- Keeps a shoe's heel from slipping in the metal heel tray of a walking exoskeleton.
- Datum: centre of the heel's round, on the tray's floor.
- Tray: the flat floor ends in a half circle of 45 mm radius behind the datum. Ahead of it the sides run on, at least 90 mm apart.
- The pad is fixed to flat, anodised aluminium.
- Everything under the shoe adds to the leg's length. The tray and its sole already take 8.3 mm of the 12 mm allowed.
- Load: up to 1,200 N from the shoe, with some shear at each step.
- Dry indoor use, with dirt from street shoes.
- Both feet take the same piece; 40 a year.

Grip is needed in a very thin layer, so the pad is cut from 1.5 mm rubber sheet and glued down. With the tray and sole that makes 9.8 mm under the shoe.

It measures 70 × 58 mm with 7 mm corners. Centred 4 mm ahead of the heel's round, its rear corners reach about 40 mm from the datum, inside the 45 mm of flat floor, so no edge climbs the tray's fillet.

Six slots of 62 × 4.5 mm, 9 mm apart, go right through the sheet. They leave ribs 4.5 mm wide that lie across the foot, against the direction in which a heel slides. Cutting them through needs no mould and no control of depth. A border of about 4 mm holds the ribs together while the pad is glued. The outline is symmetrical, so left and right are the same.

The part in build123d (millimetres):

```python
"""Heel pad. A ribbed mat that keeps the shoe's heel from slipping.

The origin is the centre of its glued face, 4 mm ahead of the brief's datum; y points to the rear, z up.
"""

from build123d import *

def both(*values):
    return [s * v for v in values for s in (-1, 1)]


HEEL_PAD = (70, 58, 1.5)
HEEL_RIBS = (6, 9, 62, 4.5)


def outline(points, radius=0):
    with BuildSketch() as sketch:
        with BuildLine():
            Polyline(*points, close=True)
        make_face()
        if radius:
            fillet(sketch.vertices(), radius)
    return sketch.sketch


def panel(x0, x1, y0, y1, radius=0):
    return outline([(x0, y0), (x1, y0), (x1, y1), (x0, y1)], radius)


def slots(length, width, spots, angle=0):
    with BuildSketch() as sketch:
        with Locations(*spots):
            SlotOverall(length, width, rotation=angle)
    return sketch.sketch


def pad(sketch, low, high, plane=Plane.XY, mode=Mode.ADD):
    """Extrudes a sketch between two heights over a plane, in the part that is being built."""
    return extrude(plane.offset(low) * sketch, amount=high - low, dir=plane.z_dir, mode=mode)


def pocket(sketch, low, high, plane=Plane.XY):
    return pad(sketch, low, high, plane, Mode.SUBTRACT)


count, pitch, length, width = HEEL_RIBS
with BuildPart() as mat:
    pad(panel(*both(HEEL_PAD[0] / 2, HEEL_PAD[1] / 2), 7), 0, HEEL_PAD[2])
    pocket(slots(length, width, [(0, pitch * (k - (count - 1) / 2)) for k in range(count)]), 0, HEEL_PAD[2])

result = mat.part
```
